The body of a walking robot is an eight-sided box on a 10 mm floor plate. This piece closes one of its two short sides and stiffens the floor's edge.

- Outer face: 96 mm long. The walls at both ends meet it at an inside angle of 137.6°.
- A rim plate lies 80 mm above the floor.
- Measured from one outer corner and 7 mm in from the outer face: M4 screws come up through the floor and down through the rim at 30 and 66 mm. Two 4 mm pins stand 6 mm out of the floor at 18 and 78 mm.
- A battery stands 31 mm in from the outer face. Leave at least 2,500 mm² open for air.
- A leg joint pushes up on the floor with up to 2,000 N, 11 mm beyond each end of the wall and 31 mm in from its outer face.
- Dry rooms; two a year.

The wall has to be deep where it meets floor and rim, and can be thin between them. I saw it from 12 mm flat bar in 6061, with both ends mitred at 21.2° so that the corners close.

From inside I mill a pocket 68 by 56 mm and 9 mm deep. It leaves a 3 mm skin and a 12 mm flange along the top and bottom, enough for M4 threads and for pin holes 7 mm deep. The pocket takes out 68 × 56 × 9 mm³, about 93 g of a 237 g bar.

A window of 64 by 44 mm through the skin gives the battery some 2,780 mm² of air. It stops 6 mm short of each flange, so a strip of skin still stiffens them. Pocket and window have 6 mm corners and are cut from the same side. The screw holes run straight through both flanges, so top and bottom line up.

CAD program (build123d, mm):

```python
"""Side wall."""

import math
from functools import cache
from build123d import *

HALF_WIDTH, HALF_LENGTH, HALF_FRONT, HALF_SIDE = 305, 275, 98, 48
WALL_H = 80
WALL_T, WALL_SKIN, WALL_FLANGE, WALL_END, WALL_SCREW_IN = 12, 3, 12, 14, 7  # the pocket leaves the skin, the flanges and the ends
CORNER_ANGLE = math.degrees(math.atan2(HALF_LENGTH - HALF_SIDE, HALF_WIDTH - HALF_FRONT))
SIDE_MITRE = (90 - CORNER_ANGLE) / 2
WINDOW_H, WINDOW_R = 44, 6
SIDE_WINDOW = (16, 80)
SIDE_SCREWS = (30, 66)
WALL_PIN = 4
WALL_PIN_L = 12
WALL_PIN_IN = 18
UP = Vector(0, 0, 1)


def outline(points, plane=Plane.XY, radius=0):
    """A polygon on a plane, with its corners rounded if a radius is given."""
    area = sum(a[0] * b[1] - a[1] * b[0] for a, b in zip(points, [*points[1:], points[0]]))
    with BuildSketch(plane) as shape:
        Polygon(*(points if area > 0 else points[::-1]), align=None)
        if radius:
            fillet(shape.vertices(), radius)
    return shape.sketch


def half_section(*points):
    """(radius, z) corners of a piece that is revolved about z."""
    return outline(points, Plane.XZ)


def mouth(point, way):
    """A hole's place: its mouth at the point, going into the piece along the way."""
    return Plane(point, z_dir=-Vector(way)).location


@cache
def drilled(d, depth):
    """A blind hole, down from z = 0, with the drill's point."""
    with BuildPart() as hole:
        revolve(half_section((0, 1), (d / 2, 1), (d / 2, -depth), (0, -depth - 0.3 * d)), Axis.Z)
    return hole.part


PIN_IN_WALL = WALL_PIN_L / 2 + 1


def pin_holes(length, z=0):
    """The mouths of a wall's two pin holes, in its edge at z."""
    return [(x, WALL_SCREW_IN, z) for x in (WALL_PIN_IN, length - WALL_PIN_IN)]


length = 2 * HALF_SIDE
mitres = (SIDE_MITRE, SIDE_MITRE)
screws = SIDE_SCREWS
windows = [SIDE_WINDOW]

first, last = (WALL_T * math.tan(math.radians(m)) for m in mitres)
inside = Plane((0, WALL_T, WALL_H / 2), x_dir=(1, 0, 0), z_dir=(0, -1, 0))
with BuildPart() as bar:
    extrude(outline([(0, 0), (length, 0), (length - last, WALL_T), (first, WALL_T)]), WALL_H)
    with BuildSketch(inside), Locations((length / 2, 0)):
        RectangleRounded(length - 2 * WALL_END, WALL_H - 2 * WALL_FLANGE, WINDOW_R)
    extrude(amount=WALL_T - WALL_SKIN, mode=Mode.SUBTRACT)
    for start, end in windows:
        with BuildSketch(inside), Locations(((start + end) / 2, 0)):
            RectangleRounded(end - start, WINDOW_H, WINDOW_R)
        extrude(amount=WALL_T, mode=Mode.SUBTRACT)
    with Locations(*[(x, WALL_SCREW_IN) for x in screws]):
        Hole(2)
    with Locations(*[mouth(point, UP) for point in pin_holes(length)]):
        add(drilled(WALL_PIN, PIN_IN_WALL), mode=Mode.SUBTRACT)

result = bar.part
```
